Design one beam for seven places in a wafer sorter. Two lie low in the cabinet and carry the robot, two lie under the deck, and three join two uprights at its rear. Everywhere it fits between the facing sides of two 40 mm profiles, 880 mm apart, which can be drilled through from outside.

From mid-length, the robot's plate fixes on top at 120 mm either side, the electrical plate in front at 0 and 350 mm, the screen in front at 40 mm, and the ID reader's pivot underneath at 209 mm. Cable trays and a computer shelf fix at further points, also on the rear faces.

Worst case: the arm is blocked at its elbow, 181 mm from the robot's axis, while the lift presses with 2,000 N. The robot's two beams lie 170 mm either side of that axis, so the nearer one takes about 2,070 N. Cleanroom air, 22 °C. Yearly need: 140.

All four faces take other parts, at places that differ from beam to beam. I therefore use stock 40 mm profile with an open 8 mm groove in each face. Slot nuts then replace six drilling patterns.

Each bar is sawn to 880 mm from 6063-T6 and anodised. Its 6.8 mm core hole is tapped M8, 24 mm deep, at both ends. One screw through the neighbouring profile draws the end up square, and no bracket takes up room on the faces.

The blocked arm sets the load. The nearer bar takes 2,070 N at two points 320 mm from its ends: 1,035 N x 320 mm = 331 N m. With a section modulus of about 5,500 mm³ that is 60 MPa, roughly a third of what 6063-T6 bears before it yields. The same section is then ample for the bars that hold the deck and the screen.

CAD program (OpenSCAD, mm):

```openscad
// Crossbar.

$fn = 96;

PROFILE = 40;
CORE_D = 6.8;
SLOT_W = 8;
SLOT_LIP = 4.5;
SLOT_ROOM = 20;
SLOT_DEEP = 12.2;
FRAME_W = 960;
SPAN_X = FRAME_W - 2 * PROFILE;
eps = 0.01;

// Half an outline, completed about the x axis.
function mirrored(points) =
    concat(points, [for (i = [len(points) - 1 : -1 : 0]) [points[i][0], -points[i][1]]]);

module rounded_square(size, r) {
    offset(r = r) offset(delta = -r) square(size, center = true);
}

// The groove in a profile's +x face.
module slot_outline() {
    face = PROFILE / 2;
    polygon(mirrored([
        [face + eps, SLOT_W / 2],
        [face - SLOT_LIP, SLOT_W / 2],
        [face - SLOT_LIP, SLOT_ROOM / 2],
        [face - 7, SLOT_ROOM / 2],
        [face - SLOT_DEEP, 4.8]
    ]));
}

// Profile 40 x 40 with four grooves.
module profile_section() {
    difference() {
        rounded_square(PROFILE, 4);
        for (a = [0 : 90 : 270]) rotate(a) slot_outline();
        for (x = [-15, 15], y = [-15, 15]) translate([x, y]) rounded_square(6, 2);
        circle(d = CORE_D);
    }
}

module tap_ends(length, d = 8, depth = 24) {
    for (s = [0, 1])
        mirror([0, 0, s])
            translate([0, 0, length / 2 - depth])
                cylinder(d = d, h = depth + eps);
}

difference() {
    linear_extrude(height = SPAN_X, center = true) profile_section();
    tap_ends(SPAN_X);
}
```
